We need the cover over the battery bay of a cargo drone, 120 a year. It comes off at every battery change. Datum: x aft from the nose tip, z up from the ground, y from the centreline.

The body is a smooth run of superellipses, exponent 2.5. Keel, crown and half width are 183, 279, 49 at x 78; 177, 291, 60 at x 121; 172, 304, 70 at x 179; 168, 320, 78 at x 269; 167, 330, 80 at x 361. The opening's edge lies level at z 286, from where the crown rises through it near x 102 back to x 361. The next cover starts at x 361.2.

A boss bonded under your part, at x 133, y 0, seats an M3 screw with a 5.7 mm head at z 287. A rib is bonded inside at x 355 to 358, and its two pins hold the rear end in the body's frame. Battery leads reach z 309. At 110 km/h suction lifts the cover with about 18 N. Sun and rain.

The cover has to carry on the body's curve, weigh little and stand sunlight. I vacuum-form it from white ASA sheet in a hollow tool, to a wall of about 1 mm. Everything above z 286 lies above the body's widest line, so the shape narrows upward all the way and leaves the tool without an undercut.

The trimmed edge stops at z 286.3, which leaves 0.3 mm to the shells, and at x 360.6, which leaves 0.6 mm to the next cover. The piece is about 256 mm long, 150 wide and 44 high at its rear end. At the front the level cut meets the crown at only 15°, and alone it would leave a feather edge there, which chips and can scratch a hand. So after trimming I blunt the edge to an upright 0.5 mm all round, which takes the tip back by about 2 mm.

The screw hole is 7 mm wide, larger than the screw's head. The head passes through and clamps the boss, so the thin sheet is never squeezed and can't crack round the hole. A 2.5 mm vent is drilled in each flank at x 303. The sheet has no stiffeners of its own; the rib and the boss hold its shape.

The model, in CadQuery:

```python
"""Battery hatch."""

import math
import cadquery as cq

SIDES = (-1, 1)
HULL = [(0, 224, 228, 2, 2), (4, 219, 233, 7, 2), (15, 210, 244, 17, 2.1), (25, 202, 252, 25, 2.2), (47, 191, 265, 38, 2.3),
        (78, 183, 279, 49, 2.4), (121, 177, 291, 60, 2.5), (179, 172, 304, 70, 2.5), (269, 168, 320, 78, 2.5),
        (361, 167, 330, 80, 2.5), (480, 167, 336, 80, 2.5), (561, 168, 331, 79, 2.5), (700, 172, 316, 73, 2.5),
        (820, 176, 304, 64, 2.5), (961, 182, 293, 52, 2.4), (1064, 186, 283, 43, 2.3), (1175, 191, 266, 34, 2.1),
        (1280, 198, 248, 25, 2), (1300, 199, 244, 23, 2)]
HULL_WALL = 1.0
CAP_X = 22
RING_SEAM = 361
HATCH_Z = 286
VENT_D = 2.5
HATCH_VENT = (303, 309)
HATCH_SCREW_X = 133
HATCH_EDGE = 0.5  # height of the blunted edge


def between(rows, x):
    """The row at x, on smooth curves through the given rows."""
    k = min(max(sum(row[0] <= x for row in rows) - 1, 0), len(rows) - 2)

    def rate(i):
        return [(b - a) / (rows[i + 1][0] - rows[i][0]) for a, b in zip(rows[i], rows[i + 1])]

    def slope(i):
        return [2 * p * q / (p + q) if p * q > 0 else 0 for p, q in zip(rate(max(i - 1, 0)), rate(min(i, len(rows) - 2)))]

    h = rows[k + 1][0] - rows[k][0]
    t = (x - rows[k][0]) / h
    return [(1 + 2 * t) * (1 - t) ** 2 * a + t * (1 - t) ** 2 * h * p + t * t * (3 - 2 * t) * b + t * t * (t - 1) * h * q
            for a, b, p, q in zip(rows[k], rows[k + 1], slope(k), slope(k + 1))][1:]


def steps(first, last, count):
    return [first + (last - first) * k / count for k in range(count + 1)]


def station(rows, x, inset=0):
    """Bottom, top, half width and fullness of a body at x, a wall's thickness inside its surface."""
    low, high, half, full = between(rows, x)
    lean = [math.hypot(1, b - a) for a, b in zip(between(rows, x - 0.5), between(rows, x + 0.5))]
    return low + inset * lean[0], high - inset * lean[1], half - inset * lean[2], full


def oval(x, low, high, half, full):
    """A body's section at x: two flanks that meet at the keel and the crown with a little draft."""
    flanks = []
    for side in SIDES:
        points = []
        for a in steps(0, math.pi, 12):
            r = (abs(math.cos(a)) ** full + abs(math.sin(a)) ** full) ** (-1 / full)
            points.append(cq.Vector(x, side * half * r * math.sin(a), (low + high) / 2 + (high - low) / 2 * r * math.cos(a)))
        ways = [cq.Vector(0, way * side, -0.03) * (half * math.pi / 12) for way in (1, -1)]
        flanks.append(cq.Edge.makeSpline(points, tangents=ways, parameters=list(range(13)), scale=False))
    return cq.Wire.assembleEdges(flanks)


NOSE_STATIONS = steps(CAP_X - 10, RING_SEAM + 15, 28)


def nose_body(inset=0):
    return cq.Solid.makeLoft([oval(x, *station(HULL, x, inset)) for x in NOSE_STATIONS])


def hull_half_width(x, z):
    low, high, half, full = station(HULL, x)
    return half * max(1 - abs((2 * z - low - high) / (high - low)) ** full, 0) ** (1 / full)


def drill(x, y, z, d):
    return cq.Workplane(origin=(x, y, z)).circle(d / 2).extrude(-12)


floor = HATCH_Z + 0.3 + HATCH_EDGE
slab = cq.Workplane(origin=(CAP_X, 0, floor)).box(RING_SEAM - 0.4 - CAP_X, 200, 360 - floor, centered=(False, True, False))
hatch = cq.Workplane(obj=nose_body()).intersect(slab)

# upright all round, so that the front has no feather edge
edge = cq.Solid.extrudeLinear(hatch.faces("<Z").val(), cq.Vector(0, 0, -HATCH_EDGE))
hatch = hatch.union(cq.Workplane(obj=edge)).cut(cq.Workplane(obj=nose_body(HULL_WALL)))

hatch = hatch.cut(drill(HATCH_SCREW_X, 0, station(HULL, HATCH_SCREW_X)[1] + 5, 7))
for side in SIDES:
    hatch = hatch.cut(drill(HATCH_VENT[0], side * hull_half_width(*HATCH_VENT), HATCH_VENT[1] + 5, VENT_D))

result = hatch
```
